A bought air valve keeps suction in a prosthetic socket. It screws in from outside and is taken out for cleaning, too often for a thread in printed nylon. Design its seat.

- The valve has a flat head, 17 mm wide, and a stem 10 mm in diameter and 6 long. The first 2 mm of the stem are plain; the rest is M10 × 1.
- An O-ring, 10 × 2 mm, lies round the stem under the head and must seal against 0.3 bar.
- The seat is put in through an 18.6 mm hole in the outer shell and stays in a nylon pocket, 18.3 mm in diameter. The head's underside lies 6.5 mm above the pocket's floor, which opens into a 5 mm airway.
- Sweat and soap.
- 300 a year.

A threaded spool of stainless steel stands up to repeated unscrewing. Grade 303, chosen because it turns easily, is wrong for sweat: its sulphur lets salt pit it, above all in the crevice under the O-ring, where a pit leaks. Before the spool is made, the steel must be changed to 316L, which turns more slowly; all sizes stay. The spool is 18 mm across and 6.5 long, which leaves 0.15 mm all round for epoxy; a groove, 2 mm wide and 0.5 deep, keys the glue against pulling out.

The O-ring lies in a counterbore, 15 mm wide and 1.6 deep. When the head meets the rim, the 2 mm cord is squeezed by a fifth, whatever the torque. That only works if the head really comes down, and the stem's plain 2 mm would jam in a thread. So a relief, 10.5 mm wide and 2.5 deep, clears it, and a 45° cone leads into the M10 × 1 thread. About 2.8 mm of thread engage, enough for a hand-sized valve.

Ring seat, relief and thread are cut in one chucking, so they run true to each other.

The model, in CadQuery:

```python
"""Valve insert."""

import cadquery as cq

LEAD_IN = 0.5
VALVE_INSERT_D = 18
VALVE_INSERT_L = 6.5
WAIST_D, WAIST_Z = 17, (-5, -3)  # a groove that keys the epoxy
SEAL_SEAT_D, SEAL_SEAT_DEPTH = 15, 1.6
NOZZLE_D = 10
NOZZLE_SHANK = 2  # plain: it backs the O-ring
RELIEF_D, RELIEF_DEPTH = 10.5, NOZZLE_SHANK + 0.5  # the insert clears it, so that the head seats and squeezes the O-ring by a fifth

relief = (
    cq.Workplane("XZ")
    .polyline([(0, 0), (RELIEF_D / 2, 0), (RELIEF_D / 2, -RELIEF_DEPTH), (0, -RELIEF_DEPTH - RELIEF_D / 2)])
    .close()
    .revolve(360, (0, 0), (0, 1))
)

result = (
    cq.Workplane("XY", origin=(0, 0, -VALVE_INSERT_L))
    .circle(VALVE_INSERT_D / 2)
    .extrude(VALVE_INSERT_L + WAIST_Z[0])
    .faces(">Z")
    .workplane()
    .circle(WAIST_D / 2)
    .extrude(WAIST_Z[1] - WAIST_Z[0])
    .faces(">Z")
    .workplane()
    .circle(VALVE_INSERT_D / 2)
    .extrude(-WAIST_Z[1])
    .faces("<Z")
    .edges()
    .chamfer(LEAD_IN)
    .faces(">Z")
    .workplane()
    .cboreHole(NOZZLE_D, SEAL_SEAT_D, SEAL_SEAT_DEPTH)
    .cut(relief)
)
```
